Inside the hollow neck of a robot's wrist, a 25 mm shaft turns in two ball bearings of 25 × 47 × 12 mm and carries a mitre gear on its front end. This part holds both bearings. From the neck's rear face, a 76 mm bore in the iron runs to 40 mm, but a reducer's pilot fills the first 3 mm; beyond it the neck is hollow to 68 mm. The rear bearing starts at 3 mm, and the front one must end at 209 mm, where the gear's back bears on it. The gear loads the shaft with up to 1 kN sideways, 26 mm in front of that bearing's middle, and pushes 250 N endwise. A 12 mm shaft runs in needle bearings inside this one, and its own mitre gear adds up to 1.2 kN sideways, 14 mm in front of the same middle, and 300 N endwise; both can load the bearing in the same direction. Sideways give at the front bearing should stay under 0.03 mm, so that the teeth mesh well. Wrist oil surrounds it. Forty are made each year.

The only firm hold is at the rear, so the part is a tube that stands out from a 37 mm long press seat. Its front bearing sees about 1,000 × 220 / 194 + 1,200 × 208 / 194 = 2,420 N, 163 mm beyond the seat. A tube 60 mm outside and 40 mm inside would bend by 2,420 × 163³ / (3 × 210,000 × 510,000) = 0.0326 mm, and shear would add 0.0056 mm. That is 0.038 mm, 0.008 mm over the limit. So the tube is 64 mm outside. It bends by 2,420 × 163³ / (3 × 210,000 × 698,000) = 0.0238 mm, and shear adds 0.0045 mm, which makes 0.028 mm. It stays 2 mm clear of the neck's hollow.

The whole is 206 mm long, which puts the front bearing at the gear's back. Each end has a 12 mm deep seat, and the step down to 40 mm takes the endwise push.

The press fit is only 0.03 mm, because it also squeezes the rear bearing's seat. That closes by about 0.012 mm. Both seats are 0.02 mm over size, and retaining compound fills the gap, so the bearings keep their play. It is turned from C45 tube.

CAD program (CadQuery, mm):

```python
"""Quill. z runs forward from its rear end, which lies 3 mm inside the neck's rear face."""

import cadquery as cq

sleeve_press, glue_gap = 0.03, 0.02  # a sleeve that holds bearings closes by less than the gap round their rings, which retaining compound fills
edge = 0.5
pilot_height = 3  # of the centring bosses on reducers and motors
fore_length = 1000
wrist_reducer_pilot = 76
roll_face = 745
wrist_rear = roll_face - fore_length
large_mitre = (2.5, 24, 29, 46, 38)
quill_x = wrist_rear + pilot_height
quill_length = -large_mitre[3] - quill_x

# 64 outside keeps the front bearing's give under 0.03, and stays 2 clear of the neck's hollow
quill = (
    cq.Workplane("XY")
    .circle((wrist_reducer_pilot + sleeve_press) / 2)
    .extrude(37)
    .faces(">Z")
    .workplane()
    .circle(64 / 2)
    .extrude(quill_length - 37)
)

# bore, with a bearing seat at each end
quill = (
    quill.faces(">Z").workplane().hole(40)
    .faces(">Z").workplane().hole(47 + glue_gap, 12)
    .faces("<Z").workplane().hole(47 + glue_gap, 12)
)

# outer corners: both ends, the narrow bore's mouths and the wide rear shoulder
corners = (
    cq.selectors.StringSyntaxSelector("<Z or >Z")
    + cq.selectors.RadiusNthSelector(0)
    + cq.selectors.RadiusNthSelector(-1)
)
result = quill.edges(corners).chamfer(edge)
```
